We need the lower hull of a tracked pool robot, 20,000 a year, for chlorinated water and sun. It carries everything else and takes up to 150 N when the robot is lifted by its upper shell. From the middle of the machine and the tracks' underside (x across, y rearward, z up), the shell meets it at z 189, falling 14 degrees forward of y 52, on a seam 356 mm wide. The shell's screw bosses end at (±140, -92, 224), (±140, 2, 247) and (±70, 175, 185).

The side frames screw on from below at (±120, ±74, 22) and (±155, -54 and 55, 102), with 8 mm dowels at y -30, z 111 and y 30, z 122. A sealed motor block stands at z 105. Its 24 mm noses, and the 14 mm pinion hubs that pass the side walls, lie at y 85.3, z 129.7. Suction enters a 236 x 29 mm slot at z 22, y -1 to 28, and feeds a 150 x 24 mm basket inlet at z 107.5, y 2 to 26. Water must drain out when it is lifted.

The basket's foot stands at z 109, x ±117.8, y -130.8 to 42.8. Screws through the floor hold the motor block at (±84, 134) and (14, 96), and the front brush's hangers at (±90, -131 and -106). Under the sump three roller carriers screw on at (0 and ±116, 59), and a skirt at (±92, 73). Four of the carriers' rollers, 32 mm in diameter and 17 mm wide, reach up into the sump at x ±41 and ±75, on axles at y 33, z 16. A drain flap 164 mm wide turns on a 3 mm rod at y -7, z 17.5.

One injection moulding in ASA does it: the sun rules out plainer styrenics, and one piece keeps gears, tracks and suction in line. Walls are 3 mm.

A sump drops from the floor at z 102 to z 22, so the intake starts close to the ground. The suction duct is moulded into it and narrows from slot to basket.

Hollow towers rise to the shell's front bosses. Their screws go in from below, so the hull's top has no holes for them, and a cup on each tower leads the boss to its screw. Along the seam a rebate takes the shell's lap.

Forks inside the side walls hold the motor noses fore and aft. The gears' line of centres there stands only 14 degrees off upright, so it is the floor under the block that sets their distance. Slides draw the dowel and pinion holes and those for the flap's rod, which lie across the mould's pull.

Twenty-four slots of 3 x 54 mm drain the sump, with lugs beside them for a flap's rod. Ribs guide the basket down on to the duct.

The model, in CadQuery:

```python
"""Chassis."""

import math
import cadquery as cq

WALL, THIN, FINE = 3, 2.5, 0.6  # FINE: the draft of seats, ribs and deep cores
PILOT, CLEAR, BOSS = 2.8, 3.9, 8  # for 3.5 mm thread-forming screws
SLOPE = 14  # lid, rim and seam fall toward the front
HALF_BASE, AXLE_Z = 142.5, 45
REAR = (HALF_BASE, AXLE_Z)
FEET = [(-85, -64, -74), (65, 85, 74)]  # from, to and the screw, along y
FOOT_X = 120
TAB_X = 155
TABS_Y = (-54, 55)
DOWELS = [(-30, 111), (30, 122)]
DOWEL_D = 8
MODULE, PINION_TEETH, IDLER_TEETH, ROLLER_TEETH = 2, 14, 28, 36
GEAR_PLAY = 0.2
PINION_HUB_D = 14
IDLER_ANGLE, PINION_ANGLE = 137, 104  # the lines of centres, from the rear axle upward
HANGER_X, HANGER_SCREWS = 90, (-131, -106)  # reached through the basket's opening
SEAM = [(0, -192, 1000), (178, -182, 56), (178, 52, 500), (177, 179, 60), (0, 186, 1500)]
FLOOR = [(0, -188, 1000), (171, -178, 52), (165, 52, 500), (164, 163, 38), (0, 168, 1500)]
SEAM_KNEE, SEAM_Z, FLOOR_Z = 52, 189, 102
CREST_Y = 72
BACK_FALL = 21
SUMP, SUMP_Z = (128, -84, 82), 22  # half width, front, back
INTAKE_LOW, INTAKE_TOP, INTAKE_Z = (118, -1, 28), (75, 2, 26), 109
VALVE_T = 1.5
TOWERS = [(s * 140, y) for s in (-1, 1) for y in (-92, 2)]
POCKETS, POCKET_Z = [(-70, 175), (70, 175)], 185  # the rear shell screws, driven from below before the rear brush goes in
TOWER_DROP, LAP = 22, 3
HINGE_Y = 57
HINGE_Z = 300
PIN_D = 3
RIM_W = -16.5
ROLLER_Y, ROLLER_R, ROLLER_W, ROLLER_X, CARRIER_PITCH, CARRIER_SCREW_Y = 33, 16, 17, 41, 116, 59
FLAP_HALF = 82
FLAP_FRONT = -76
FLAP_AXIS = (-7, 17.5)
FLAP_COIL = (-12, 2)
SKIRT_Y = 73
RETAINER_X = 92
BASKET = (121, -134, 46)
GUIDE_TOP = 135
CASE = (-138, 138, 68, 146)
CASE_FEET = [(-84, 134), (84, 134), (14, 96)]
NOSE_D = 24
FORK_X = 146


def sin(degrees):
    return math.sin(math.radians(degrees))


def cos(degrees):
    return math.cos(math.radians(degrees))


def tan(degrees):
    return math.tan(math.radians(degrees))


def polar(r, angle, about=(0, 0)):
    return (about[0] + r * cos(angle), about[1] + r * sin(angle))


def slope_z(y, w):
    """Height at y of the plane that lies w above the lid's hinge, across the slope."""
    return HINGE_Z + w / cos(SLOPE) + (y - HINGE_Y) * tan(SLOPE)


def seam_z(y):
    return SEAM_Z - max(SEAM_KNEE - y, 0) * tan(SLOPE)


def rim_z(y):
    return min(slope_z(y, RIM_W), slope_z(CREST_Y, RIM_W) - (y - CREST_Y) * tan(BACK_FALL))


SIDE = cq.Plane.named("YZ")  # sketch in (y, z), depth along x
IDLER_GEAR = polar(MODULE * (ROLLER_TEETH + IDLER_TEETH) / 2 + GEAR_PLAY, IDLER_ANGLE, REAR)
PINION = polar(MODULE * (IDLER_TEETH + PINION_TEETH) / 2 + GEAR_PLAY, PINION_ANGLE, IDLER_GEAR)


def box(x0, x1, y0, y1, r=0):
    return [(x0, y0, r), (x1, y0, r), (x1, y1, r), (x0, y1, r)]


def centred(half, y0, y1, r=0):
    return box(-half, half, y0, y1, r)


def both_sides(half):
    return half + [(-x, *rest) for x, *rest in reversed(half) if x > 0]


def bends(corners):
    """Each corner's point, the directions into and out of it, and its radius."""
    points = [cq.Vector(*c[:2]) for c in corners]
    for k, (p, c) in enumerate(zip(points, corners)):
        yield p, (p - points[k - 1]).normalized(), (points[(k + 1) % len(points)] - p).normalized(), c[2] if len(c) > 2 else 0


def inset(corners, by):
    way = math.copysign(1, sum(a[0] * b[1] - a[1] * b[0] for a, b in zip(corners, corners[1:] + corners[:1])))
    moved = []
    for p, a, b, r in bends(corners):
        q = p + cq.Vector(-a.y - b.y, a.x + b.x) * (way * by / (1 + a.dot(b)))
        moved.append((q.x, q.y, r and max(r - by * math.copysign(1, way * a.cross(b).z), 0.3)))
    return moved


def runs(corners, z=0):
    """The outline's lines (start, end) and arcs (start, middle, end) at height z."""
    turns, lift = [], cq.Vector(0, 0, z)
    for p, a, b, r in bends(corners):
        half = math.acos(max(-1, min(1, a.dot(b)))) / 2
        reach = r * math.tan(half)
        points = [p - a * reach, p + (b - a).normalized() * (r / math.cos(half) - r), p + b * reach] if r else [p]
        turns.append([q + lift for q in points])
    found = []
    for here, there in zip(turns, turns[1:] + turns[:1]):
        found += [here] * (len(here) == 3) + [[here[-1], there[0]]] * ((here[-1] - there[0]).Length > 1e-6)
    return found


def edge(run):
    return cq.Edge.makeLine(*run) if len(run) == 2 else cq.Edge.makeThreePointArc(*run)


def face(corners, z=0):
    return cq.Face.makeFromWires(cq.Wire.assembleEdges([edge(run) for run in runs(corners, z)]))


def wall_between(a, b):
    """The face between two lines or two arcs: a plane, cylinder or cone where it can be."""
    if len(a) == 2:
        return cq.Face.makeFromWires(cq.Wire.makePolygon([a[0], a[1], b[1], b[0]], close=True))
    low, high = edge(a), edge(b)
    centre, top = low.arcCenter(), high.arcCenter()
    if math.hypot(top.x - centre.x, top.y - centre.y) < 1e-6:
        axis = (a[1] - a[0]).cross(a[2] - a[1])
        section = cq.Face.makeFromWires(cq.Wire.makePolygon([centre, a[0], b[0], top], close=True))
        wedge = cq.Solid.revolve(section, math.degrees(low.Length() / low.radius()), centre, centre + axis)
        return next(f for f in wedge.Faces() if f.geomType() in ("CONE", "CYLINDER"))
    return cq.Face.makeRuledSurface(low, high)


def lofted(*sections):
    """Straight walls through sections (outline, height)."""
    rings = [runs(*section) for section in sections]
    walls = [wall_between(a, b) for low, high in zip(rings, rings[1:]) for a, b in zip(low, high, strict=True)]
    return cq.Solid.makeSolid(cq.Shell.makeShell([face(*sections[0]), *walls, face(*sections[-1])]))


def drafted(corners, z0, z1, draft=1):
    """An outline at z0, extruded to z1 with draft; it narrows toward z1."""
    return lofted((corners, z0), (inset(corners, abs(z1 - z0) * tan(draft)), z1))


def slab(corners, x0, x1):
    """An outline in (y, z), extruded straight from x0 to x1."""
    return cq.Solid.extrudeLinear(face(corners, x0), cq.Vector(0, 0, x1 - x0)).moved(SIDE.location)


def placed(solid, at, on="XY"):
    """Copies of a solid at several places."""
    return cq.Workplane(on).pushPoints(at).eachpoint(lambda place: solid.moved(place), True)


def group(shapes):
    return cq.Workplane().newObject(shapes)


def turned(profile, at, on="XY"):
    """A profile (radius, height) revolved about z, at one or several places."""
    solid = cq.Workplane("XZ").polyline(profile).close().revolve(360, (0, 0), (0, 1)).val()
    return placed(solid, at, on)


def peg(d, z0, z1, at, draft=0, on="XY"):
    """A boss, pin or hole of diameter d at z0, which narrows toward z1 by its draft."""
    return turned([(0, z0), (d / 2, z0), (d / 2 - abs(z1 - z0) * tan(draft), z1), (0, z1)], at, on)


def pilot(z0, z1, at, d=PILOT):
    """The cored hole of a thread-forming screw, with its lead-in at z0."""
    way = math.copysign(0.5, z1 - z0)
    r = d / 2 + 0.03
    return turned([(0, z0), (r + 0.5, z0), (r, z0 + way), (r - abs(z1 - z0) * tan(0.55), z1), (0, z1)], at)


def flank(outline, height_of, heights, wall=0):
    """The smooth wall that runs straight from the seam to another outline, as a solid between two heights."""
    pairs = []
    for a, b in zip(runs(inset(both_sides(SEAM), wall)), runs(inset(both_sides(outline), wall))):
        upper, lower = edge(a), edge(b)
        steps = max(1, round(upper.Length() / (13 if len(a) == 3 and upper.radius() < 100 else 22)))
        pairs += [(upper.positionAt(k / steps), lower.positionAt(k / steps)) for k in range(steps)]
    pairs = pairs[len(pairs) // 2:] + pairs[:len(pairs) // 2]
    along = [0]
    for (a, _), (b, _) in zip(pairs, pairs[1:] + pairs[:1]):
        along.append(along[-1] + (b - a).Length)
    level = lambda y: SEAM_Z - tan(SLOPE) * (math.hypot(SEAM_KNEE - y, 15) + SEAM_KNEE - y) / 2
    at = lambda a, b, z: a + (b - a) * ((z - level(a.y)) / (height_of(b.y) - level(a.y))) + cq.Vector(0, 0, z)
    sections = [[at(a, b, z) for a, b in pairs] for z in heights]
    return cq.Solid.makeLoft([cq.Wire.assembleEdges([cq.Edge.makeSpline(points, periodic=True, parameters=along)]) for points in sections], True)


def under_seam(drop=0):
    return slab([(-270, -20), (270, -20), (270, SEAM_Z - drop), (SEAM_KNEE, SEAM_Z - drop, 200), (-270, seam_z(-270) - drop)], -270, 270)


def tower_top(y):
    return round(rim_z(y)) - TOWER_DROP


def tub_form(wall=0):
    return flank(FLOOR, lambda y: FLOOR_Z, (FLOOR_Z + wall, SEAM_Z + 3), wall)


def sump_form(wall=0):
    half, front, back = SUMP
    low, high = centred(half, front, back, 5), centred(half + 2, front - 7, back + 4, 5)
    return lofted((inset(low, wall), SUMP_Z + wall), (inset(high, wall), FLOOR_Z + WALL + 0.5 * bool(wall)))


def intake_form(wall=0):
    """The duct from the suction slot up to the basket."""
    return lofted((inset(centred(*INTAKE_LOW, 4), -wall), SUMP_Z), (inset(centred(*INTAKE_TOP, 4), -wall), INTAKE_Z - VALVE_T))


def tower_form(x, y, wall=0):
    top = tower_top(y) - wall
    return peg(2 * (7 - wall) + 2 * wall * tan(0.75), top, FLOOR_Z, [(x, y)], -0.75).val()


def basket_guides():
    """Ribs that lead the basket's foot on to the intake duct."""
    half, front, back = BASKET
    near = lambda z: 0.3 - basket_lean(z)
    thick = lambda z: 0.9 + (GUIDE_TOP - z) * tan(0.55)
    sections = lambda z0: [(near(z0), thick(z0), z0), (near(GUIDE_TOP - 8), thick(GUIDE_TOP - 8), GUIDE_TOP - 8), (near(GUIDE_TOP) + 4, thick(GUIDE_TOP), GUIDE_TOP)]
    ribs = [[(box(s * (half + gap), s * (SUMP[0] - 2.2 + t), y - t, y + t), z) for gap, t, z in sections(SUMP_Z + 1)] for s in (-1, 1) for y in (-70, -24)]
    ribs += [[(box(x - t, x + t, front - gap, front - 7 - t), z) for gap, t, z in sections(FLOOR_Z + 1)] for x in (-40, 40)]
    ribs += [[(box(x - t, x + t, back + gap, back + 14 + t), z) for gap, t, z in sections(SUMP_Z + 1)] for x in (-70, 70)]
    return [lofted(*rib) for rib in ribs]


def sump_screws():
    feet = [(s * FOOT_X, y) for s in (-1, 1) for _, _, y in FEET]
    return feet + [(k * CARRIER_PITCH, CARRIER_SCREW_Y) for k in (-1, 0, 1)] + [(s * RETAINER_X, SKIRT_Y) for s in (-1, 1)]


def hanger_screws():
    return [(s * HANGER_X, y) for s in (-1, 1) for y in HANGER_SCREWS]


def carrier_pegs():
    return [(s * 9, CARRIER_SCREW_Y - 2) for s in (-1, 1)]


def roller_places():
    return [k * CARRIER_PITCH + s * ROLLER_X for k in (-1, 0, 1) for s in (-1, 1)]


def roller_pockets(wall=0):
    """Room in the sump for the tops of the four inner intake rollers."""
    half, front = ROLLER_W / 2 + 1.5 + wall, INTAKE_LOW[2] + 1 if wall else ROLLER_Y - ROLLER_R
    return [drafted(box(x - half, x + half, front, ROLLER_Y + ROLLER_R + 1 + wall), SUMP_Z, 2 * ROLLER_R + 2 + wall) for x in roller_places() if abs(x) < SUMP[0]]


def screw_pockets(wall=0):
    """Channels in the back wall, which lead the driver to the rear shell screws."""
    return [drafted(inset(box(x - 4.5, x + 4.5, y - 4.5, y + 30, 4), -wall), POCKET_Z - THIN + wall, FLOOR_Z + 8, -0.75) for x, y in POCKETS]


def nose_fork(s):
    """Holds a nose of the motor block fore and aft; the floor under the block sets its height."""
    (y, z), half = PINION, NOSE_D / 2 + 0.3
    slot = [(y - half + 0.2, z - half - 0.5, 8), (y + half - 0.2, z - half - 0.5, 8), (y + half, z + 4), (y + half + 2, z + 8), (y - half - 2, z + 8), (y - half, z + 4)]
    fork = drafted(box(s * (FORK_X - 1.4), s * (FORK_X + 1.4), y - 24, y + 24), FLOOR_Z + 1, z + 8, FINE)
    return fork.cut(slab(slot, s * (FORK_X - 2), s * (FORK_X + 2)))


BASKET_TOP = 290  # the height at which BASKET is measured


def basket_lean(z):
    return (BASKET_TOP - z) * tan(1)


deck = FLOOR_Z + WALL
chassis = (
    cq.Workplane(obj=tub_form().intersect(under_seam()))
    .union(sump_form())
    .cut(group([tub_form(WALL), sump_form(WALL)]))
    .cut(group([tub_form(WALL / 2 - 0.2).cut(under_seam(LAP + 0.3))]))  # rebate for the shell
)
chassis = chassis.union(group([
    intake_form(WALL),
    *roller_pockets(THIN),
    *[tower_form(x, y) for x, y in TOWERS],
    *basket_guides(),
    nose_fork(-1),
    nose_fork(1),
    *[pocket.intersect(tub_form(WALL / 2)) for pocket in screw_pockets(THIN)],
]))
chassis = chassis.cut(group([
    intake_form(),
    *roller_pockets(),
    *[tower_form(x, y, THIN) for x, y in TOWERS],
    *screw_pockets(),
]))
for x, y in TOWERS:  # cups that lead the shell's bosses on to their screws
    cup = turned([(BOSS / 2 + 0.2, 0), (7, 0), (6.9, 3), (BOSS / 2 + 1.2, 3)], [(x, y)])
    chassis = chassis.union(cup.translate((0, 0, tower_top(y))))
tabs = [(s * TAB_X, y) for s in (-1, 1) for y in TABS_Y]
chassis = (
    chassis.cut(peg(CLEAR, 200, 260, TOWERS))
    .cut(peg(CLEAR, POCKET_Z - THIN, POCKET_Z, POCKETS))
    .union(peg(BOSS, deck, FLOOR_Z + 14, tabs, 1))
    .cut(pilot(FLOOR_Z, FLOOR_Z + 11.5, tabs))
    .union(peg(BOSS, SUMP_Z + WALL, SUMP_Z + 14, sump_screws(), 1))
    .cut(pilot(SUMP_Z, SUMP_Z + 11.5, sump_screws()))
    .cut(peg(CLEAR, FLOOR_Z, deck, hanger_screws() + CASE_FEET))
    .union(placed(drafted(centred(1.2, -132, -96), deck, INTAKE_Z), [(-55, 0), (55, 0)]))  # ribs that carry the basket
    .union(drafted(centred(100, CASE[3] + 2, CASE[3] + 4.4), deck, deck + 6))  # guide for the motor block
)
for s in (-1, 1):
    chassis = chassis.cut(peg(PINION_HUB_D + 0.5, s * 158, s * 180, [PINION], on=SIDE))
    chassis = chassis.cut(peg(DOWEL_D + 0.15, s * 158, s * 180, DOWELS, on=SIDE))

# drain grille
front, back = FLAP_FRONT + 6, -16
grille = (
    cq.Workplane("XY", origin=(0, 0, SUMP_Z - 1))
    .pushPoints([(panel * 52 + (n - 3.5) * 6, (front + back) / 2) for panel in (-1, 0, 1) for n in range(8)])
    .rect(3, back - front)
    .extrude(WALL + 2)
)
chassis = chassis.cut(grille)

# square pockets beside the flap
beside = [(-98, -60), (98, -60)]
chassis = chassis.union(placed(drafted(centred(10, -10, 10, 2), SUMP_Z + WALL, SUMP_Z + 12), beside))
chassis = chassis.cut(placed(drafted(centred(7.5, -7.5, 7.5), SUMP_Z, SUMP_Z + 9.5), beside))

# lugs for the flap's rod
lug = lofted((centred(2.25, FLAP_AXIS[0] - 4.5, FLAP_AXIS[0] + 4.5), SUMP_Z), (centred(2.1, FLAP_AXIS[0] - 3.8, FLAP_AXIS[0] + 3.8), FLAP_AXIS[1] - 4))
chassis = chassis.union(placed(lug, [(-FLAP_HALF - 3, 0), (FLAP_HALF + 3, 0)]))

# fins on both sides of its spring
fins = (
    cq.Workplane("XY", origin=(0, 0, SUMP_Z))
    .pushPoints([(x + s * 1.3, FLAP_AXIS[0]) for x, s in zip(FLAP_COIL, (-1, 1))])
    .rect(2, 5)
    .extrude(FLAP_AXIS[1] + PIN_D / 2 + 0.1 - SUMP_Z)
)
chassis = (
    chassis.union(fins)
    .cut(peg(PIN_D + 0.15, -FLAP_HALF - 6, FLAP_HALF + 6, [FLAP_AXIS], on=SIDE))
    .union(peg(4, SUMP_Z, SUMP_Z - 2.5, [(k * CARRIER_PITCH + x, y) for k in (-1, 0, 1) for x, y in carrier_pegs()], 1))  # pegs for the carriers
    .union(peg(4, SUMP_Z, SUMP_Z - 2.5, [(x, SKIRT_Y) for x in (-45, 0, 45)], 1))  # pegs for the skirt
)

result = chassis
```
